A formed plastic cover closes the motor room at the back of a robot's elbow. It comes off whenever a motor is changed, and the joint must keep out dust and hose water (IP65).

In the plane of the housing's face:
- The cover's flange has corners at (−176, −14), (130, 20), (198, 235), (100, 412) and (−176, 420), rounded by 45, 45, 200, 110 and 45 mm.
- The opening's edge runs 24 mm inside that outline.
- Nine M6 screws pass through spacer bushes, 9 mm across, at (−130, 3), (−15, 16), (95, 29), (162, 160), (147, 302), (30, 402), (−130, 407), (−164, 290) and (−164, 150).
- The bushes hold the flange 2.8 mm above the face.
- The flange is thin plastic, and must not bow between screws.

Design the seal for this gap, for 200 robots a year.

A thin plastic flange with screws up to 160 mm apart can't press a firm gasket. Closed-cell foam seals at low pressure and follows small waves in the flange.

The bushes fix the gap at 2.8 mm. A sheet of 4 mm is squeezed by 30% there, however hard the screws are tightened.

The frame uses the full 24 mm between the flange's edge and the opening. The screws run along the middle of that band, so about 7 mm of foam remains on each side of every hole, and water has to cross it to get in. The nine holes are 9 mm, the size of the bushes, so the foam fits round them. The bushes go in last, through the cover, and from then on they keep the foam from shifting.

It is cut by laser from sheet in one piece. The curved outline needs no cutting die, and there is no joint to leak.

The model, in CadQuery:

```python
"""Rear gasket."""

import cadquery as cq

LIMITER_D = 9

BACK_COVER = ((-176, -14, 45), (130, 20, 45), (198, 235, 200), (100, 412, 110), (-176, 420, 45))
BACK_RIM = 24
BACK_SCREWS = ((-130, 3), (-15, 16), (95, 29), (162, 160), (147, 302), (30, 402), (-130, 407), (-164, 290), (-164, 150))

THIN_FOAM = 4


def outline(points, thickness):
    """A plate through (x, y, corner radius)."""
    plate = cq.Workplane("XY").polyline([(x, y) for x, y, _ in points]).close().extrude(thickness)
    for x, y, radius in points:
        plate = plate.edges(cq.selectors.NearestToPointSelector((x, y, thickness / 2))).fillet(radius)
    return plate


def rear_gasket():
    screws = cq.Workplane("XY").pushPoints(BACK_SCREWS).circle(LIMITER_D / 2).extrude(THIN_FOAM)
    return (
        outline(BACK_COVER, THIN_FOAM)
        .faces(">Z")
        .wires()
        .toPending()
        .offset2D(-BACK_RIM)
        .cutBlind(-THIN_FOAM)
        .cut(screws)
    )


result = rear_gasket()
```
